This arm reaches over the sheet in a slot die coater and guides the coating head up and down. Zero is the lift screw's axis in x, the arm's front in y and its underside in z.

It stands on a column top from x = 198 to 344.5 mm, 72 mm deep. Two miniature rails, 15 x 125 mm with M3 at 40 mm, sit on the front at x = ±70, centred on z = 64. The screw's bearing drops into the top at y = 19, z = 127: 28 mm bore, M3 on a 35 mm circle. The nut's carrier is 38 mm wide, reaches back to y = 32 and up to z = 107, and travels 35.4 mm down. The lift weighs 136 N; the controller stops its drive at 140 N above that, but motor and screw can give 2400 N. Its motor hangs left of x = -111.

Cables rise from the column's back at x = 257 and run to that motor. The hood's back is at y = 77.5; its right shoulder curves at R78.5 about x = 266, z = 82. Sixty a year, in solvent vapour.

The arm must carry two rails in one plane and hardly bend. At the column's edge the lift's moment, should the controller fail to stop it, is at most (136 + 2400) x 0.198 = 502 N·m. A section 127 mm high and 76 mm deep, pocketed from behind to 15 mm front, top and bottom walls, sees 502,000 x 63.5 / 8.3 million = 3.8 MPa, which is still little for aluminium. It is milled from 6061-T6 plate and anodised.

The rails' seat and their holes are cut in one set-up, and two 4 mm pins line up the right rail. Between them 64 mm stays unpocketed, round a recess for the nut's carrier: 44 mm wide and 35 mm deep, so 3 mm is free at each side and behind.

Four long M8 screws go down through solid metal into the column, with a round and a diamond pin beside them. The cables lie in a groove in the back, 24 x 18.5 mm. The upper right corner is cut off by 25 x 50 mm, because a square one would hit the hood's shoulder.

The model, in CadQuery:

```python
"""Beam."""

import math
import cadquery as cq

LEFT, BACK, FRONT, UP, DOWN = (-1, 0, 0), (0, 1, 0), (0, -1, 0), (0, 0, 1), (0, 0, -1)
SHEET = 1.5
HEAD_X = -112  # centre line of chuck and die
GAS_PORT_D = 9.73
EDGE = 0.5
AXIS_X = 157
SENSOR_HOLE = 8.4
HOOD_Y, HOOD_DEPTH, HOOD_TOP = -26, 147, 644
HOOD_X = (-277.5, 234)
HOOD_SIDE_Y = 60
HOOD_SIDE_Z = (421, 526)
HOOD_GAP = 1.5
HOOD_REST_X = (-60, 140)
HOOD_REST_Y = 50
HOOD_PIN_L = 4
COLUMN_X = (86, HOOD_X[1] - SHEET)
COLUMN_Y = 42
COLUMN_WALL = 15
BEAM_Z = 482
BEAM_H = 127
BEAM_END = -100
BEAM_BEVEL = (25, 50)
NUT_ROOM = (44, 35, 110)
BEAM_DEPTH = HOOD_Y + HOOD_DEPTH - SHEET - HOOD_GAP - COLUMN_Y
BEAM_TOP = BEAM_Z + BEAM_H
BEAM_POCKETS = ((-88, -32), (32, 112), (120, 200), (224, 290))
RISER_X, GROOVE_W, GROOVE_DEEP, MOTOR_SLOT_Z = 145, 24, 18.5, 508  # the cables lie in grooves in the back of column and beam
GAS_WAY = (48, 95)  # the gas passes through the beam's lower wall
BEAM_DOWELS = ((120, 50), (215, 95))
PIN_HOLE_D = 6.02  # reamed; with the diamond pin it takes up 0.05 each way in the pins' distance
LIFT_RAIL_WIDTH, LIFT_RAIL_PITCH, LIFT_RAIL_COUNT = 15, 40, 3  # mini rail 15
LIFT_RAIL_DX = 70
LIFT_RAIL_Z = 546
LIFT_PIN, LIFT_PIN_PROUD, LIFT_PIN_DZ = (4, 10), 3, 52  # the right rail is pushed against two of them
LIFT_SCREW_Y = 61
LIFT_PILOT = 28
LIFT_FLANGE_T = 9
LIFT_CIRCLE = 35
BELT_SPAN = 135
BELT_ANGLE = 14
LIFT_MOTOR_Y = LIFT_SCREW_Y + BELT_SPAN * math.sin(math.radians(BELT_ANGLE))
MOTOR_PLATE_T = 6
COVER_FOOT_T = 3
COVER_SCREW_X = -55
COVER_SCREW_Y = (-13, 40)
GUARD_LAP = 20
STOP_PIN_D, STOP_PIN_DX, STOP_PIN_Z, LIFT_SENSOR_DX, LIFT_SENSOR_Z = 10, -46, 545, 45, 580
STOP_PIN_DEEP = 13
BALANCE_SEAT = (70, 32, 8)
PUMP_BLOCK_Z = (378, 516)
TIE_FLOOR = 1.5
PITCH = {3: 0.5, 4: 0.7, 5: 0.8}
TAP_DRILL = {3: 2.5, 4: 3.3, 5: 4.2}
REAM_STOCK = 0.2
REAM_RUN_OUT = 0.6
PIN_LEAD_IN = 0.3
DOWEL_ROOM = 12
MILLED_R = {12: 6.5, 20: 10.5}  # the inside corner that suits each end mill
CLEARANCE = {5: 5.5, 8: 9}
COUNTERBORE = {8: 15}
HEX_HEAD = {4: (7, 2.8)}  # ISO 4017: across flats, high


class Bolts:
    def __init__(self, m, length, way, grip, seats):
        self.m, self.length, self.way, self.grip, self.seats = m, length, way, grip, seats


def grid(xs, ys, zs):
    xs, ys, zs = (v if isinstance(v, (list, tuple)) else [v] for v in (xs, ys, zs))
    return [(x, y, z) for x in xs for y in ys for z in zs]


def pair(middle, offset):
    return [middle - offset, middle + offset]


def row(middle, pitch, count):
    return [middle + pitch * (k - (count - 1) / 2) for k in range(count)]


def ring(across, angles=(45, 135, 225, 315)):
    return [(across / 2 * math.cos(math.radians(a)), across / 2 * math.sin(math.radians(a))) for a in angles]


def ahead(point, way, distance):
    return tuple(p + w * distance for p, w in zip(point, way))


BEAM_BOLTS = Bolts(8, 100, DOWN, 85, grid((100, 190), (54, 84), BEAM_Z + 85))
LIFT_PINS = grid(HEAD_X + LIFT_RAIL_DX + (LIFT_RAIL_WIDTH + LIFT_PIN[0]) / 2, COLUMN_Y, pair(LIFT_RAIL_Z, LIFT_PIN_DZ))
LIFT_RAIL_BOLTS = Bolts(3, 12, BACK, 5.5, grid(pair(HEAD_X, LIFT_RAIL_DX), COLUMN_Y - 5.5, row(LIFT_RAIL_Z, LIFT_RAIL_PITCH, LIFT_RAIL_COUNT)))
LIFT_SUPPORT_BOLTS = Bolts(3, 16, DOWN, LIFT_FLANGE_T, [(HEAD_X + u, LIFT_SCREW_Y + v, BEAM_TOP + LIFT_FLANGE_T) for u, v in ring(LIFT_CIRCLE)])
BALANCE_BOLTS = Bolts(4, 16, UP, BALANCE_SEAT[2], grid(pair(HEAD_X, 28), LIFT_SCREW_Y, BEAM_Z - BALANCE_SEAT[2]))
MOTOR_PLATE_BOLTS = Bolts(5, 16, DOWN, MOTOR_PLATE_T, grid(HEAD_X + BEAM_END + 20, pair(LIFT_MOTOR_Y, 12), BEAM_TOP + MOTOR_PLATE_T))
GUARD_BOLTS = Bolts(4, 8, UP, SHEET, grid(HEAD_X + BEAM_END + GUARD_LAP / 2, (80, 110), BEAM_Z - SHEET))
BELT_COVER_BOLTS = Bolts(4, 12, DOWN, COVER_FOOT_T, grid(HEAD_X + COVER_SCREW_X, [LIFT_SCREW_Y + y for y in COVER_SCREW_Y], BEAM_TOP + COVER_FOOT_T))
PUMP_BOLTS = Bolts(5, 25, FRONT, COLUMN_WALL, grid(pair(AXIS_X, 8), COLUMN_Y + COLUMN_WALL, PUMP_BLOCK_Z))
HOOD_SIDE_BOLTS = Bolts(4, 10, LEFT, SHEET, grid(HOOD_X[1], HOOD_SIDE_Y, HOOD_SIDE_Z))
HOOD_BACK_BOLTS = Bolts(4, 12, FRONT, HOOD_PIN_L, grid((-160, 40), COLUMN_Y + BEAM_DEPTH + HOOD_PIN_L, (BEAM_Z + 7.5, BEAM_TOP - 7.5)))
HOOD_REST_Z = HOOD_TOP - SHEET - HEX_HEAD[4][1]
HOOD_RESTS = Bolts(4, 40, DOWN, HOOD_REST_Z - BEAM_TOP, grid(HOOD_REST_X, HOOD_REST_Y, HOOD_REST_Z))
GROOVE_Y, GROOVE_Z = COLUMN_Y + BEAM_DEPTH - GROOVE_DEEP, BEAM_Z + BEAM_H / 2
VALVE_TIE_BOLTS = Bolts(4, 8, BACK, TIE_FLOOR, [(205, COLUMN_Y - TIE_FLOOR, 505)])
BEAM_TIE_BOLTS = Bolts(4, 8, FRONT, TIE_FLOOR, grid((100, 4, HEAD_X), GROOVE_Y + TIE_FLOOR, GROOVE_Z))
BEAM_AT = (HEAD_X, COLUMN_Y, BEAM_Z)


def local(points):
    return [ahead(p, BEAM_AT, -1) for p in points]


def block(x, y, z):
    """A box; each size is a pair of limits."""
    return cq.Workplane("XY", origin=(x[0], y[0], z[0])).box(x[1] - x[0], y[1] - y[0], z[1] - z[0], centered=False)


def cut_at(body, points, tool):
    return body.cut(cq.Workplane("XY").pushPoints(points).eachpoint(tool))


def drill(body, points, way, d, depth):
    return cut_at(body, points, cq.Solid.makeCylinder(d / 2, depth, cq.Vector(0, 0, 0), cq.Vector(*way)))


def tap(body, points, way, m, depth):
    """Tapped holes, with the core drilled two pitches deeper."""
    body = drill(body, points, way, m, depth)
    return drill(body, points, way, TAP_DRILL[m], depth + 2 * PITCH[m])


def lead_in(body, points, way, d, size):
    return cut_at(body, points, cq.Solid.makeCone(d / 2 + size, d / 2, size, cq.Vector(0, 0, 0), cq.Vector(*way)))


def ream(body, points, way, d, depth):
    """Holes of H7 with a lead-in; the drill goes a little deeper than the reamer."""
    body = drill(body, points, way, d, depth)
    body = drill(body, points, way, d - REAM_STOCK, depth + REAM_RUN_OUT)
    return lead_in(body, points, way, d, PIN_LEAD_IN if d < 10 else EDGE)


def thread_mouths(bolts):
    return [ahead(p, bolts.way, bolts.grip) for p in local(bolts.seats)]


def thread_depth(bolts):
    return math.ceil(bolts.length - bolts.grip + 1.5 * PITCH[bolts.m])


def tap_for(body, bolts, depth=None):
    return tap(body, thread_mouths(bolts), bolts.way, bolts.m, depth or thread_depth(bolts))


def clear_for(body, bolts, counterbore=0):
    seats = local(bolts.seats)
    body = drill(body, seats, bolts.way, CLEARANCE[bolts.m], bolts.grip)
    if counterbore:
        body = drill(body, [ahead(p, bolts.way, -counterbore) for p in seats], bolts.way, COUNTERBORE[bolts.m], counterbore)
    return body


right, screw_y, groove = COLUMN_X[1] - HEAD_X, LIFT_SCREW_Y - COLUMN_Y, (BEAM_DEPTH - GROOVE_DEEP, BEAM_DEPTH)
beam = (
    cq.Workplane("XZ")
    .polyline([(BEAM_END, 0), (right, 0), (right, BEAM_H - BEAM_BEVEL[1]), (right - BEAM_BEVEL[0], BEAM_H), (BEAM_END, BEAM_H)])
    .close()
    .extrude(-BEAM_DEPTH)
)
for pocket in BEAM_POCKETS:
    beam = beam.cut(block(pocket, (COLUMN_WALL, BEAM_DEPTH), (COLUMN_WALL, BEAM_H - COLUMN_WALL)).edges("|Y").fillet(MILLED_R[20]))
beam = (
    beam.cut(block((BEAM_END, BEAM_POCKETS[-1][0] + 1), groove, pair(BEAM_H / 2, GROOVE_W / 2)))
    .cut(block(pair(RISER_X - HEAD_X, GROOVE_W / 2), groove, (0, BEAM_H / 2)))
    .cut(block((BEAM_END, BEAM_POCKETS[0][0] + 1), (COLUMN_WALL, BEAM_DEPTH), (MOTOR_SLOT_Z - BEAM_Z, (BEAM_H + GROOVE_W) / 2)))  # to the lift motor's plugs
    .cut(block(pair(0, NUT_ROOM[0] / 2), (0, NUT_ROOM[1]), pair(0, NUT_ROOM[2])).edges("|Y").fillet(MILLED_R[12]))
)
beam = ream(beam, [(0, screw_y, BEAM_H)], DOWN, LIFT_PILOT, 20)
beam = drill(beam, local([(*GAS_WAY, BEAM_Z)]), UP, GAS_PORT_D, COLUMN_WALL)  # G1/8 port
beam = clear_for(beam, BEAM_BOLTS, BEAM_H - BEAM_BOLTS.grip)
beam = clear_for(beam, PUMP_BOLTS)
for bolts in (LIFT_RAIL_BOLTS, LIFT_SUPPORT_BOLTS, BELT_COVER_BOLTS, GUARD_BOLTS, BALANCE_BOLTS, HOOD_SIDE_BOLTS, HOOD_BACK_BOLTS, HOOD_RESTS, VALVE_TIE_BOLTS, BEAM_TIE_BOLTS):
    beam = tap_for(beam, bolts)
beam = tap_for(beam, MOTOR_PLATE_BOLTS, COLUMN_WALL + 2)
beam = ream(beam, local([(x, y, BEAM_Z) for x, y in BEAM_DOWELS]), UP, PIN_HOLE_D, DOWEL_ROOM)
beam = ream(beam, local(LIFT_PINS), BACK, LIFT_PIN[0], LIFT_PIN[1] - LIFT_PIN_PROUD)
pin = [(STOP_PIN_DX, 0, STOP_PIN_Z - BEAM_Z)]
beam = ream(beam, pin, BACK, STOP_PIN_D, STOP_PIN_DEEP)
beam = drill(beam, pin, BACK, CLEARANCE[5], COLUMN_WALL)  # lets the air out, and a punch in
beam = drill(beam, [(LIFT_SENSOR_DX, 0, LIFT_SENSOR_Z - BEAM_Z)], BACK, SENSOR_HOLE, COLUMN_WALL)

result = beam
```
